A hinged lid of about 1.5 kg is stopped at 90 degrees by a stay whose foot runs along the right edge, seen from the front, of a flat deck, and this piece guides and stops that foot. Measured in mm from the rear of two M6 button-head screws (heads 10.5 wide, second screw 340 forward) and from the deck's top, the foot's 5.5 mm pin is 14.5 up and travels from 241.3 forward with the lid shut to 93.6 with it open; the pin is free between its head, 14 outboard of the screws, and the stay, 20 outboard. The piece arrives hanging on the lid when the screws are already in place, left loose until it is under their heads, and 500 right-hand ones are needed a year.

The screws cannot come out, so the rail goes under them. Each keyhole has an 11.5 hole that passes the head, and a 6.6 slot leading 10 forward from it. The rail is set down 10 forward and pushed back. The screws, whose heads stand more than 2 off the deck until then, are tightened on it with the lid raised. The lid's stop also pushes it rearwards, against the screws and never towards the open holes.

One bend in 2 mm 5052 aluminium gives a foot for the screws and a flange 25 high, whose faces lie 16 and 18 outboard, inside the pin's free length. The flange's slot is 6 wide for the 5.5 pin. Its rear end meets the pin at 90 degrees; its front end leaves about 2 mm spare, so the shut lid rests on its own seat. It is laser cut and bent.

The part in CadQuery (millimetres):

```python
"""Right rail. Slides under two M6 screws by its keyholes. The rear end of its closed slot stops the lid at 90 degrees.

x runs forward, y outboard and z up. The rear screw stands at x = -170, y = 252, and z = 0 is the top of the web, 2 above the deck's top.
"""

import math
import cadquery as cq

CORNER_X = 155
FEET = [(x, 252) for x in (-170, 170)]
DECK_TOP = 339.5
LID_Z = 344
SKIN_R = 57.5
DRAFT = 1
HINGE_Z = 342
BARREL_D = 9
STAY_TOP = (-118, 370)
STAY_Z = 354
STAY = (190, 12, 5)
SHOULDER_D = 5.5
RAIL_X, RAIL_Y, RAIL_H, KEYHOLE_D, KEYHOLE_L = (-190, 180), (242, 270), 25, 11.5, 10
SHEET = 2
M6_HOLE = 6.6


def shifted(points, by):
    return [(x + by[0], y + by[1]) for x, y in points]


draft, out, down = math.radians(DRAFT), BARREL_D / 2 + 0.2, LID_Z - HINGE_Z
LID_PIVOT = (
    -CORNER_X - SKIN_R - out * math.cos(draft) - down * math.sin(draft),
    LID_Z + out * math.sin(draft) - down * math.cos(draft),
)
STAY_SHUT, STAY_OPEN = (x + math.sqrt(STAY[0] ** 2 - (z - STAY_Z) ** 2)  # where the stay's foot stands in its rail
                        for x, z in (STAY_TOP, (LID_PIVOT[0] + LID_PIVOT[1] - STAY_TOP[1], LID_PIVOT[1] - LID_PIVOT[0] + STAY_TOP[0])))

(x0, x1), bend, width = RAIL_X, RAIL_Y[1] - 2 * SHEET, SHOULDER_D + 0.5
stop, end = STAY_OPEN + (width - SHOULDER_D) / 2, STAY_SHUT + 2

# Web and flange, with inside radius SHEET at the bend
rail = (
    cq.Workplane("YZ", origin=(x0, 0, 0))
    .moveTo(RAIL_Y[0], -SHEET)
    .lineTo(bend, -SHEET)
    .tangentArcPoint((2 * SHEET, 2 * SHEET))
    .lineTo(RAIL_Y[1], RAIL_H - SHEET)
    .lineTo(RAIL_Y[1] - SHEET, RAIL_H - SHEET)
    .lineTo(RAIL_Y[1] - SHEET, SHEET)
    .tangentArcPoint((-SHEET, -SHEET))
    .lineTo(RAIL_Y[0], 0)
    .close()
    .extrude(x1 - x0)
)

# Keyholes
heads = (
    cq.Workplane("XY")
    .pushPoints(shifted(FEET, (-KEYHOLE_L, 0)))
    .circle(KEYHOLE_D / 2)
    .extrude(-SHEET)
)
necks = (
    cq.Workplane("XY")
    .pushPoints(shifted(FEET, (-KEYHOLE_L / 2, 0)))
    .slot2D(KEYHOLE_L + M6_HOLE, M6_HOLE)
    .extrude(-SHEET)
)

# Closed slot for the stay's shoulder screw
slot = (
    cq.Workplane("XZ", origin=((stop + end) / 2, RAIL_Y[1], STAY_Z - DECK_TOP - SHEET))
    .slot2D(end - stop + width, width)
    .extrude(SHEET)
)

result = rail.cut(heads).cut(necks).cut(slot)
```
